- Spreads a triac's 15 W into a box lid and carries the control board behind it.
- Datum: lid's inside face, box centre; depth runs inward.
- Lid studs, M4: four on a 44 mm square round (-5, 15), and an earth stud at (-10, 74) that must touch this part.
- Triac: flat base, two M4 fixings 30 mm apart in x, centred on (-5, 15).
- Toggle: 11.9 mm bushing at (-29.2, -36), keyway 1.9 wide on the +y side, floor 4.9 from its axis. It must not turn. Its tabs reach 35 mm deep.
- Potentiometer: 9.5 mm bushing at (21.6, -36), 3 mm tab 11 mm to the right.
- Board: 100 x 120 mm, fixings at (±44, ±52), behind the tabs.
- A wire loom needs tying at the left.
- Air to 40 °C; 1,200 a year.

Aluminium carries heat sideways far better than steel, and 5052-H32 also folds well: 2 mm sheet with 2 mm bend radii. The flat web, 102 x 120 mm, lies on the lid with grease between. The lid's four studs pass through 5.5 mm holes and press it down where the heat enters.

Two legs put the board's supports 46 mm deep, past the toggle's tabs. Their ends turn inward as 17 mm lips, which hold the board's standoffs in 4.2 mm holes. These and the triac's 4 mm stud holes take self-clinching parts, so they are drilled to size.

An 18 mm wide tab runs out from the web to the earth stud. In the toggle's hole a key 1.65 mm wide enters the keyway by 0.8 mm, and a 3.5 mm hole takes the potentiometer's tab, so neither control's case can turn. Two slots in the left leg form a bridge for the loom's tie.

CAD program (OpenSCAD, mm):

```openscad
// Chassis.

$fn = 96;

PLATE = 2;
TOGGLE_X = -29.2;
CONTROL_Y = -36;
CONTROL_PITCH = 50.8;
KNOB_X = TOGGLE_X + CONTROL_PITCH;
TOGGLE_HOLE = 12.5;
POT_HOLE = 10;
// in the 15/32 in bushing
KEYWAY_W = 1.9;
KEYWAY_FLOOR = 4.9;
KEY_PLAY = 0.25;
POT_TAB = 11;
TAB_HOLE = 3.5;
CHASSIS_W = 110;
CHASSIS_L = 120;
CHASSIS_H = 46;
CHASSIS_LIP = 17;
CHASSIS_BEND = 2;
POST_X = 88;
POST_Y = 104;
POST_D = 4.2;
TRIAC_X = -5;
TRIAC_Y = 15;
TRIAC_PITCH = 30;
TIE_Y = 48;
TIE_DROP = 24;
TIE_SLOT = [6, 2.5];
TIE_PITCH = 7;
FIXING_PITCH = 44;
FIXING_HOLE = 5.5;
STUD_D = 4;
EARTH_TAB = 18;
LID_EARTH = [-10, 74];
CONTROL_HOLES = [[TOGGLE_X, CONTROL_Y, TOGGLE_HOLE], [KNOB_X, CONTROL_Y, POT_HOLE]];
TRIAC_STUDS = [for (s = [-1, 1]) [TRIAC_X + s * TRIAC_PITCH / 2, TRIAC_Y]];
CORNERS = [[-1, -1], [1, -1], [1, 1], [-1, 1]];
POSTS = [for (c = CORNERS) [c[0] * POST_X / 2, c[1] * POST_Y / 2]];
FIXINGS = [for (c = CORNERS) [TRIAC_X + c[0] * FIXING_PITCH / 2, TRIAC_Y + c[1] * FIXING_PITCH / 2]];
CHASSIS_HOLES = concat(
    CONTROL_HOLES,
    [[KNOB_X + POT_TAB, CONTROL_Y, TAB_HOLE]],
    [for (p = concat(FIXINGS, [LID_EARTH])) [p[0], p[1], FIXING_HOLE]]
);
eps = 0.01;

// The section of the folded sheet, with its top at y = 0.
module folded() {
    lip_gap = CHASSIS_W - 2 * CHASSIS_LIP;
    difference() {
        offset(r = CHASSIS_BEND + PLATE) offset(delta = -CHASSIS_BEND - PLATE)
            translate([-CHASSIS_W / 2, -CHASSIS_H]) square([CHASSIS_W, CHASSIS_H]);
        offset(r = CHASSIS_BEND) offset(delta = -CHASSIS_BEND - PLATE)
            translate([-CHASSIS_W / 2, -CHASSIS_H]) square([CHASSIS_W, CHASSIS_H]);
        translate([-lip_gap / 2, -CHASSIS_H - eps]) square([lip_gap, PLATE + 2 * eps]);
    }
}

module earth_tab() {
    hull()
        for (y = [CHASSIS_L - LID_EARTH[1], LID_EARTH[1]])
            translate([LID_EARTH[0], y]) circle(d = EARTH_TAB);
}

// The holes in the flat that lies on the lid, with a key for the toggle.
module web_holes() {
    difference() {
        for (h = CHASSIS_HOLES)
            translate([h[0], h[1]]) circle(d = h[2]);
        translate([TOGGLE_X - (KEYWAY_W - KEY_PLAY) / 2, CONTROL_Y + KEYWAY_FLOOR + KEY_PLAY])
            square([KEYWAY_W - KEY_PLAY, PLATE]);
    }
    for (p = TRIAC_STUDS)
        translate(p) circle(d = STUD_D);
}

module tie_slot() {
    hull()
        for (s = [-1, 1])
            translate([s * (TIE_SLOT[0] - TIE_SLOT[1]) / 2, 0]) circle(d = TIE_SLOT[1]);
}

difference() {
    union() {
        rotate([90, 0, 0]) linear_extrude(CHASSIS_L, center = true) folded();
        translate([0, 0, -PLATE]) linear_extrude(PLATE) earth_tab();
    }
    translate([0, 0, -PLATE - eps]) linear_extrude(PLATE + 2 * eps) web_holes();
    for (p = POSTS)
        translate([p[0], p[1], -CHASSIS_H - eps]) cylinder(d = POST_D, h = PLATE + 2 * eps);
    // bridge for a cable tie
    for (s = [-1, 1])
        translate([-CHASSIS_W / 2 - eps, TIE_Y, -TIE_DROP + s * TIE_PITCH / 2])
            rotate([90, 0, 90]) linear_extrude(PLATE + 2 * eps) tie_slot();
}
```
